- Lifts one corner of a 17 g indoor quadcopter; turns anticlockwise seen from above.
- Lift: at least 7 g with the motor on 3.3 V.
- Motor: 0.5 mN·m/A, 2 ohm, 0.3 mN·m at most, about 48,000 rpm at 3.7 V.
- Datum: the motor's top face, on its axis; mm. The shaft is 0.8 diameter and ends at z 5.
- A fixed collar surrounds the shaft: 7.2 outside, 4.6 hole, top at z 2.1.
- The next rotor's axis is 32 away, with an equal propeller. Nothing may stand higher than z 12.
- Owners push it on and pull it off by hand, and must be able to tell it from its clockwise partner.
- It hits walls and furniture.
- 200,000 a year.

With axes 32 mm apart, a 30 mm propeller leaves 2 mm between discs. PA6 bends in a knock where a brittle plastic would snap, and it moulds well in thin sections.

Each of the two blades is a flat-bottomed aerofoil, widest at 4.6 mm, and its angle falls from 28° at the root to 11° at the tip. The spine is 0.6 mm over most of the length so that the melt reaches the end, and the trailing edge thins to 0.22 mm. I estimate 7.6 g of lift at 3.3 V, still to be tested. A gusset under each root stiffens it.

The bore is 2.9 mm deep, so the shaft's end stops the hub at z 2.1, clear of the motor. Three flats, 0.7 mm across their inscribed circle, crush onto the 0.8 mm shaft, which grips without stretching the whole hub. Two pips on one blade mark the hand.

CAD program (build123d, mm):

```python
"""Propeller CCW. Its origin is the centre of the hub's underside, 2.1 above the motor's top face; CUP_Z, MOTOR_Z and PROP_Z are heights above the floor under the standing craft."""

import math
from build123d import *

CUP_Z = 5.8
MOTOR_L = 12
MOTOR_Z = CUP_Z + MOTOR_L
SHAFT_OUT = 5
PROP_D, PROP_Z = 30, 19.9
HUB_D, HUB_CAP_D, HUB_H, BLADE_Z = 3.2, 3.4, 5.9, 3.6
DIMPLE_D, DIMPLE_H, SKIRT_H = 1, 0.15, 1.2
HUB_BORE_D, HUB_GRIP_D = 0.86, 0.7  # three flats in the bore crush onto the 0.8 shaft and spare the hub
BLADE = [(1, 2.1, 28, 0.75), (2.5, 2.6, 26, 0.66), (4.5, 3.7, 23, 0.6), (6.5, 4.4, 20, 0.6), (8.5, 4.6, 17, 0.6), (10.5, 4.4, 15, 0.6),
         (12.5, 3.7, 13, 0.6), (13.8, 2.9, 12, 0.48), (14.6, 1.9, 11, 0.36), (PROP_D / 2, 0.8, 11, 0.26)]  # radius, chord, angle, thickness
EDGE_T, THICKEST_AT = 0.22, 0.33  # trailing edge, and the part of the chord that lies ahead of the thickest place
GUSSET_W, GUSSET_H, GUSSET_REACH = 0.7, 1.1, 3.2  # under each blade's root
PIP_D, PIP_H, PIP_PITCH, PIP_AT = 0.7, 0.15, 1.1, 3
UP = (Align.CENTER, Align.CENTER, Align.MIN)


def blade_plane(radius, angle, hand):
    """The plane of a blade's section: x along the chord toward the leading edge, y toward the upper side."""
    a = math.radians(angle)
    return Plane((radius, 0, BLADE_Z), x_dir=(0, hand * math.cos(a), math.sin(a)), z_dir=(hand, 0, 0))


def pips(hand):
    return 2 if hand > 0 else 1


hand = 1

with BuildPart() as blade:
    for radius, chord, angle, thickness in BLADE:
        with BuildSketch(blade_plane(radius, angle, hand)):
            with BuildLine():  # a flat-bottomed aerofoil
                r, nose, tail = EDGE_T / 2, chord / 2, (EDGE_T - chord) / 2
                x, top = nose - THICKEST_AT * chord, thickness - r
                Bezier((tail, -r), (tail - 4 * r / 3, -r), (tail - 4 * r / 3, r), (tail, r))
                Bezier((tail, r), ((tail + x) / 2, top), (x, top))
                Bezier((x, top), ((x + nose) / 2, top), (nose, top / 2), (nose, 0))
                Bezier((nose, 0), (nose, -r), (nose - EDGE_T, -r))
                Line((nose - EDGE_T, -r), (tail, -r))
            make_face()
    loft()
    with BuildSketch(Plane.XZ.offset(-GUSSET_W / 2)):
        with Locations((0, BLADE_Z)):
            Polygon((HUB_D / 2 - 0.3, 0.2), (HUB_D / 2 - 0.3, -GUSSET_H), (GUSSET_REACH + 0.4, 0.2), align=None)
    extrude(amount=GUSSET_W)
with BuildPart() as cap:  # the dome, with a pointed skirt between the blades
    with BuildSketch(Plane.XZ):
        with BuildLine():
            shoulder, dimple = (HUB_CAP_D / 2, BLADE_Z + 0.6), DIMPLE_D / 2
            Polyline((dimple, HUB_H), (dimple - 0.05, HUB_H - DIMPLE_H), (0, HUB_H - DIMPLE_H), (0, BLADE_Z - SKIRT_H), (HUB_CAP_D / 2, BLADE_Z - SKIRT_H), shoulder)
            TangentArc(shoulder, (dimple, HUB_H), tangent=(0, 1))
        make_face()
    revolve(axis=Axis.Z)
    with BuildSketch(Plane.XZ) as skirt:
        Polygon((0, BLADE_Z - SKIRT_H), (2, BLADE_Z + 0.3), (2, HUB_H + 1), (-2, HUB_H + 1), (-2, BLADE_Z + 0.3), align=None)
        fillet(skirt.vertices().sort_by(Axis.Y)[0], 0.6)
    extrude(amount=HUB_CAP_D, both=True, mode=Mode.INTERSECT)
with BuildPart() as prop:
    Cone(HUB_D / 2 - 0.06, HUB_D / 2, BLADE_Z + 0.5, align=UP)
    add(cap.part)
    with PolarLocations(0, 2):
        add(blade.part)
    for k in range(pips(hand)):
        radius = PIP_AT + k * PIP_PITCH
        _, _, angle, thickness = min(BLADE, key=lambda row: abs(row[0] - radius))
        with Locations(blade_plane(radius, angle, hand).location * Rot(-90, 0, 0)):
            Cone(PIP_D / 2 + 0.15, PIP_D / 2 - 0.15, thickness + PIP_H, align=UP)
    depth = MOTOR_Z + SHAFT_OUT - PROP_Z  # the shaft's end stops the hub clear of the motor
    with BuildSketch():
        Circle(HUB_BORE_D / 2)
        RegularPolygon(HUB_GRIP_D / 2, 3, major_radius=False, mode=Mode.INTERSECT)
    extrude(amount=depth, mode=Mode.SUBTRACT)
    Cone(HUB_BORE_D / 2 + 0.2, HUB_GRIP_D / 2 - 0.05, 0.4, align=UP, mode=Mode.SUBTRACT)

result = prop.part
```
